Two finger guides hang from this bar, and staff must be able to set each one anywhere from 25 to 43 mm off the middle and read the setting. With the middle of the upper face as datum, a post above has M4 threads at x, y = (-7, -4) and (7, 4), a 3.03 mm hole at (-7.5, 4.5) and a 3.06 mm slot at (7.5, -4.5), both 4.5 mm deep, and a screw head 8.5 mm across that reaches 5 mm down on its axis. Each guide has a 14 mm shank with flats 12 mm apart, facing y, a 20 mm shoulder that rests on the upper face with an index line at y = -10, and a nut below, 19 mm across flats; a finger pushes sideways with 2.9 N at 90 mm below the datum, and 800 bars a year are wanted.

Continuous setting asks for slots. Each is 12.2 mm wide, which keys the guide's flats with 0.2 mm of play, and 32 mm long: 18 mm of travel plus the 14 mm shank. They run from 18 to 50 mm off the middle, so a 110 mm bar keeps 5 mm beyond them. At 26 mm wide, 6.9 mm is left on each side of a slot.

I mill it from 6 mm thick 6061. That buries the post's 5 mm screw head in a 9 mm hole and gives pressed 3 mm dowels a little over 5 mm of hold, after the lead-in and the pin's chamfer. The finger's moment, 2.9 x 90 = 261 N mm, puts about 3 MPa on the section beside a slot.

A line every millimetre, 0.15 mm deep and longer at every fifth, starts where the guide's index line ends. Bare lines wouldn't tell staff that the first one means 25 mm, so 25, 30, 35 and 40 stand below the long lines, 2.5 mm high, on the 6 mm front face. Outline, slots, dowel holes and lines are cut in one set-up, so the scale stays true to the post. The figures take another set-up, but they only name the lines, so a few tenths of a millimetre don't matter there.

CAD program (FreeCAD, mm):

```python
"""Bar. The origin is the middle of its lower face; the datum on the upper face is at z = BAR_T."""

import FreeCAD as App
import Part
from FreeCAD import Vector

SPAN_MIN, SPAN_MAX = 25, 43  # each guide from the middle, at the ends of its slot
BREAK = 0.3  # lead-ins and broken edges
PRESS = 0.02  # a hole for a pressed m6 pin or shaft is reamed so much under size
GUIDE_BODY_D = 20
GUIDE_D = 14
GUIDE_FLATS = 12
BAR_L = 110
BAR_W = 26
BAR_T = 6
BAR_R = 6
SLOT_L, SLOT_W, SLOT_R = SPAN_MAX - SPAN_MIN + GUIDE_D, GUIDE_FLATS + 0.2, 3
SLOT_X = (SPAN_MIN + SPAN_MAX) / 2
TICK_Y, TICK_L, LONG_TICK_L, LONG_TICK_EVERY, TICK_DEPTH = -GUIDE_BODY_D / 2, 1.3, 2.3, 5, 0.15  # millimetre scale of the span
FIGURE_H, FIGURE_PITCH, FIGURE_LINE = 2.5, 2, 0.3  # its figures, as deep as the lines
FIGURES = {  # their strokes, from corner to corner on a grid one square wide and two high
    "0": [(0, 0), (1, 0), (1, 2), (0, 2), (0, 0)],
    "2": [(0, 2), (1, 2), (1, 1), (0, 1), (0, 0), (1, 0)],
    "3": [(0, 2), (1, 2), (1, 1), (0, 1), (1, 1), (1, 0), (0, 0)],
    "4": [(0, 2), (0, 1), (1, 1), (1, 2), (1, 0)],
    "5": [(1, 2), (0, 2), (0, 1), (1, 1), (1, 0), (0, 0)],
}
POST_SCREWS, POST_DOWELS = [(-7, -4), (7, 4)], [(-7.5, 4.5), (7.5, -4.5)]  # x, y, at each end of the post
POST_HOLE = 4.5
POST_DOWEL_D = 3
GALLERY_HEAD_ROOM = 9


def rounded_block(length, width, radius, x=0):
    """A block as thick as the bar, centred on x, with rounded upright edges."""
    block = Part.makeBox(length, width, BAR_T, Vector(x - length / 2, -width / 2, 0))
    return block.makeFillet(radius, [e for e in block.Edges if e.BoundBox.ZLength > BAR_T / 2])


def tick(start, length):
    """An engraved line along -y of the upper face, from start, with conical ends."""
    along = Vector(0, -1, 0)
    line = Part.makeCylinder(TICK_DEPTH, length, start, along)
    return line.multiFuse([
        Part.makeCone(0, TICK_DEPTH, TICK_DEPTH, start - along * TICK_DEPTH, along),
        Part.makeCone(TICK_DEPTH, 0, TICK_DEPTH, start + along * length, along),
    ])


def scale_figures():
    """The numbers of the long lines, engraved below them in the front face."""
    square = (FIGURE_H - FIGURE_LINE) / 2
    strokes = []
    for span in range(SPAN_MIN, SPAN_MAX + 1, LONG_TICK_EVERY):
        for side, figure in zip((-0.5, 0.5), str(span)):
            corners = FIGURES[figure]
            for (x, z), (next_x, next_z) in zip(corners, corners[1:]):
                across = side * FIGURE_PITCH + ((x + next_x) / 2 - 0.5) * square
                up = BAR_T / 2 + ((z + next_z) / 2 - 1) * square
                width = abs(next_x - x) * square + FIGURE_LINE
                height = abs(next_z - z) * square + FIGURE_LINE
                for middle in (across - span, across + span):
                    corner = Vector(middle - width / 2, -BAR_W / 2, up - height / 2)
                    strokes.append(Part.makeBox(width, TICK_DEPTH, height, corner))
    return strokes[0].multiFuse(strokes[1:]).removeSplitter()


ticks = [
    tick(Vector(way * x, TICK_Y, BAR_T), TICK_L if x % LONG_TICK_EVERY else LONG_TICK_L)
    for way in (-1, 1) for x in range(SPAN_MIN, SPAN_MAX + 1)
]
figures = scale_figures()

bar = rounded_block(BAR_L, BAR_W, BAR_R)
for x in (-SLOT_X, SLOT_X):
    bar = bar.cut(rounded_block(SLOT_L, SLOT_W, SLOT_R, x))
bar = bar.makeChamfer(BREAK, [e for e in bar.Edges if e.BoundBox.ZLength < BAR_T / 2])

bar = bar.cut(Part.makeCylinder(GALLERY_HEAD_ROOM / 2, BAR_T + 2, Vector(0, 0, -1)))
for x, y in POST_SCREWS:
    bar = bar.cut(Part.makeCylinder(POST_HOLE / 2, BAR_T + 2, Vector(x, y, -1)))
sink_r = POST_DOWEL_D / 2 + BREAK
for x, y in POST_DOWELS:
    bar = bar.cut(Part.makeCylinder((POST_DOWEL_D - PRESS) / 2, BAR_T + 2, Vector(x, y, -1)))
    bar = bar.cut(Part.makeCone(0, sink_r, sink_r, Vector(x, y, BAR_T - sink_r)))
bar = bar.cut(ticks)
bar = bar.cut(figures)

result = bar
Part.show(result)
```
